- Needed: the fixed blades directly under the first rotor row of a turbomolecular pump, as a half circle. Two form the row; 800 halves a year.
- Purpose: pass on the gas that the inlet row catches, with a large open area.
- Datum: the seat below, a ring face 262 to 276 mm across, centred on the pump axis.
- The ring above seats 8.5 mm over the datum. Its skirt, 276.1 mm inside, surrounds the row.
- Rotor: one piece, fitted earlier, with blades 260 mm across above and below this row. The hub between them is 117 mm across.
- Moving blades end 2 mm below the datum and start again 10.5 mm above it. They lean 54° at the root and 36° at the tip above, 46° and 36° below. These blades must lean the opposite way.
- Rotor movement if power fails: 0.2 mm axially, 0.15 mm sideways.
- Clamping force on the stack: about 4 kN.
- High vacuum with mildly corrosive gas.

**Split:** the row sits in a deep groove of a one-piece rotor, so it must come in from the side as two halves.

**Blades:** 20 in each half, twisted from about 57° at the inner rim to 28° at the outer. They are steep near the hub because the blades stand closer together there, and a flat blade would close the passage. Everywhere 3 mm stays open between neighbours, seen along the axis. Gas passes, and a cutter can reach every face from above or below.

**Rims:** each blade spans 65.5 mm, so both its ends are held. The inner rim runs from 120 to 131 mm across and clears the hub by 1.5 mm. The outer rim, 262 to 276 mm across and 8.5 mm high, is clamped between the rings.

**Making:** milled from 6061-T6 plate and nickel plated against the process gas. The blades have the same lean when the half is turned over, so it fits either way up.

The model, in CadQuery:

```python
"""First stator."""

from math import cos, radians, tan
import cadquery as cq

EDGE = 0.5  # chamfer on turned edges
FIRST_ROW = (8.5, 60, 40)
VANE_LAND, VANE_EDGE, VANE_GAP, INNER_RIM, SPLIT = 2, 0.3, 3, 5.5, 0.1
SHROUD_R = 131
RIM_R = 138


def annulus(bore, outside, height):
    return cq.Workplane("XY").circle(outside).circle(bore).extrude(height)


def vane_width(r, count):
    """Half the width of a stator blade, seen along the axis."""
    half_pitch = radians(180 / count)
    return r * tan(half_pitch) - VANE_GAP / 2 / cos(half_pitch)


def vane_section(r, height, count):
    w = vane_width(r, count)
    return [(w - VANE_LAND, 0), (w, 0), (w, VANE_EDGE), (VANE_LAND - w, height), (-w, height), (-w, height - VANE_EDGE)]


def stator_half(height, bore, count):
    """Twisted blades between two rims, leaning against the rotor's; it fits either way up."""
    inner, outer = bore + INNER_RIM - 1, SHROUD_R + 1
    vane = (
        cq.Workplane("YZ")
        .workplane(offset=inner)
        .polyline(vane_section(inner, height, count))
        .close()
        .workplane(offset=outer - inner)
        .polyline(vane_section(outer, height, count))
        .close()
        .loft(ruled=True)
    )
    vanes = (
        cq.Workplane("XY")
        .polarArray(0, 180 / count, 360 / count, count // 2, fill=False)
        .eachpoint(lambda loc: vane.val().moved(loc))
    )

    shroud = (
        cq.Workplane("XY")
        .circle(RIM_R)
        .extrude(height)
        .edges("%CIRCLE")
        .chamfer(EDGE)
        .cut(cq.Workplane("XY").circle(SHROUD_R).extrude(height))
    )
    other_half = cq.Workplane("XZ", origin=(0, SPLIT, 0)).rect(3 * RIM_R, 3 * RIM_R).extrude(2 * RIM_R)
    return (
        annulus(bore, bore + INNER_RIM, height)
        .union(shroud)
        .cut(other_half)
        .union(vanes)
    )


result = stator_half(*FIRST_ROW)
```
